In a painting robot's wrist, a bevel wheel's hub drives a flat reducer. This part holds the hub's main bearing between the cast wrist housing and that reducer.

Measure from the housing's seat toward the reducer. The seat lies in a 110 mm bore, with twelve M4 threads on a 100 mm circle. The reducer's fixed case must lie with its face at 3 mm; its screws pass through to those threads. It offers a true 62 mm bore, 4 mm deep. Beyond that, a rotating ring has the same bore.

The bearing is 40 × 52 × 7, with its front face at 0. A shim of 0.2 to 0.8 mm, chosen at assembly, sets the gear mesh from behind it. A 43.5 mm sleeve turns beyond the bearing, and rotating parts start at 16 mm.

Allow 200 N along the axis, either way, at 3,825 rpm in grease. Quantity is 300 a year.

Only one neighbour may centre the carrier, and it should be the reducer, whose input the bearing guides. So a 61.96 mm spigot fits the reducer's 62 mm bore, while the 109.5 mm flange has play in the housing. The flange is 3 mm thick and is clamped between housing and reducer by the reducer's own twelve screws, through 4.5 mm holes; it needs none of its own.

It is turned from 6061 bar. Spigot and bearing seat are finished in one chucking, the spigot with a grooving tool behind the flange, so they run true to each other.

The seat is 52.04 mm across and 7.5 deep, for the bearing and a middle shim of 0.5. A lip with a 48 mm bore stops the shim and clears the sleeve by 2.25 mm. In the other direction the outer ring is held by bonding: 200 N on π × 52 × 7 mm² is under 0.2 MPa.

Past the reducer's case the outside drops to 60 mm, which leaves 1 mm to the rotating ring. The carrier ends at 11 mm.

The model, in CadQuery:

```python
"""Wheel carrier. z runs toward the reducer; the housing's seat, from which the brief measures, is at z = 19."""

import cadquery as cq

LEAD_IN = 0.5
CLEAR = {3: 3.4, 4: 4.5, 5: 5.5, 6: 6.6, 8: 9, 10: 11, 12: 13.5, 16: 17.5}
SLIP = 0.04

BEND_WAVE_D = 110
BEND_WAVE_Z0 = 22
BEND_WAVE_BORE = 62
BEND_WAVE_SCREW_CIRCLE = 100
BEND_WAVE_SCREW_COUNT = 12
BEND_WAVE_SCREW = 4
WHEEL_BEARING = (40, 52, 7)
SHIM = 0.5  # behind the bearing; the fitter chooses it from 0.2 to 0.8, by the mark of contact and a backlash of 0.1 to 0.2
WHEEL_SHIM = (48, 51.8, SHIM)
WHEEL_CARRIER_Z = BEND_WAVE_Z0 - 3
WHEEL_BEARING_END = WHEEL_CARRIER_Z + WHEEL_BEARING[2]

flange_r = (BEND_WAVE_D - 0.5) / 2
spigot_r = (BEND_WAVE_BORE - SLIP) / 2
spigot_end = BEND_WAVE_Z0 + 3.5
neck_r = (BEND_WAVE_BORE - 2) / 2
seat_r = (WHEEL_BEARING[1] + SLIP) / 2
seat_end = WHEEL_BEARING_END + SHIM
bore_r = WHEEL_SHIM[0] / 2
top = WHEEL_BEARING_END + 4

# (radius, z); each edge that stands out has a lead-in
outside = [
    (flange_r - LEAD_IN, WHEEL_CARRIER_Z),
    (flange_r, WHEEL_CARRIER_Z + LEAD_IN),
    (flange_r, BEND_WAVE_Z0 - LEAD_IN),
    (flange_r - LEAD_IN, BEND_WAVE_Z0),
    (spigot_r, BEND_WAVE_Z0),
    (spigot_r, spigot_end - LEAD_IN),
    (spigot_r - LEAD_IN, spigot_end),
    (neck_r, spigot_end),
    (neck_r, top - LEAD_IN),
    (neck_r - LEAD_IN, top),
]
inside = [
    (seat_r + LEAD_IN, WHEEL_CARRIER_Z),
    (seat_r, WHEEL_CARRIER_Z + LEAD_IN),
    (seat_r, seat_end),
    (bore_r + LEAD_IN, seat_end),
    (bore_r, seat_end + LEAD_IN),
    (bore_r, top - LEAD_IN),
    (bore_r + LEAD_IN, top),
]
turned = cq.Workplane("XZ").polyline(outside + inside[::-1]).close().revolve(360, (0, 0), (0, 1))

holes = (
    cq.Workplane("XY", origin=(0, 0, WHEEL_CARRIER_Z))
    .polarArray(BEND_WAVE_SCREW_CIRCLE / 2, 0, 360, BEND_WAVE_SCREW_COUNT)
    .circle(CLEAR[BEND_WAVE_SCREW] / 2)
    .extrude(BEND_WAVE_Z0 - WHEEL_CARRIER_Z + 1)
)

result = turned.cut(holes)
```
